The pull handle of a garden cart swings up and down on a 10 mm pin, from lying on the ground to standing upright. Its foot ends in a cross sleeve, 31 mm long and 16 mm in outside diameter, with a shaft up to 28 mm wide behind it. Needed is the part that holds this pin, level and square to the cart's tow bar, a 25 mm square steel tube with a 2.5 mm wall. The pin's axis lies 31 mm ahead of the tube's end. The pull reaches 400 N, and the user also steers through this joint. Rain and grit get in. 60,000 a year.

A U folded from one strip gives two cheeks and a back in a single stamping. I choose 3 mm S355 with an inside bend radius of 3 mm, welded to the tow bar and powder coated with it.

The cheeks stand 32 mm apart, which leaves the 31 mm sleeve 0.5 mm a side: free to turn, but close enough to steer without much slack. The back measures 38 × 34 mm outside, so it leaves a 4.5 mm ledge above and below the 25 mm tube for the fillet weld.

The pin holes are 10.5 mm, to stay free after coating. They have 11.75 mm of metal above, below and in front. A 400 N pull presses each cheek with 200 N on 10 × 3 mm, or 7 MPa, so steering knocks and wear matter more than the pull. The free corners are cut off by 9 mm.

The part in CadQuery (millimetres):

```python
"""Clevis."""

import cadquery as cq

M10_HOLE = 10.5
CLEVIS_T, CLEVIS_GAP, CLEVIS_H, CLEVIS_L, CLEVIS_NOSE, CLEVIS_HOLE_X = 3, 32, 34, 48, 9, 31


def channel(length, half, height, t):
    """A U of sheet, its back on z = 0, bent at a radius of one thickness."""
    outer = (
        cq.Workplane("XY")
        .box(length, 2 * half, height, centered=(True, True, False))
        .edges("|X and <Z")
        .fillet(2 * t)
    )
    inner = (
        cq.Workplane("XY", origin=(0, 0, t))
        .box(length, 2 * (half - t), height - t, centered=(True, True, False))
        .edges("|X and <Z")
        .fillet(t)
    )
    return outer.cut(inner)


clevis = (
    channel(CLEVIS_H, CLEVIS_GAP / 2 + CLEVIS_T, CLEVIS_L, CLEVIS_T)
    .edges("|Y and >Z")
    .chamfer(CLEVIS_NOSE)
)
pin_hole = (
    cq.Workplane("XZ")
    .center(0, CLEVIS_HOLE_X)
    .circle(M10_HOLE / 2)
    .extrude(CLEVIS_GAP, both=True)
)

result = clevis.cut(pin_hole)
```
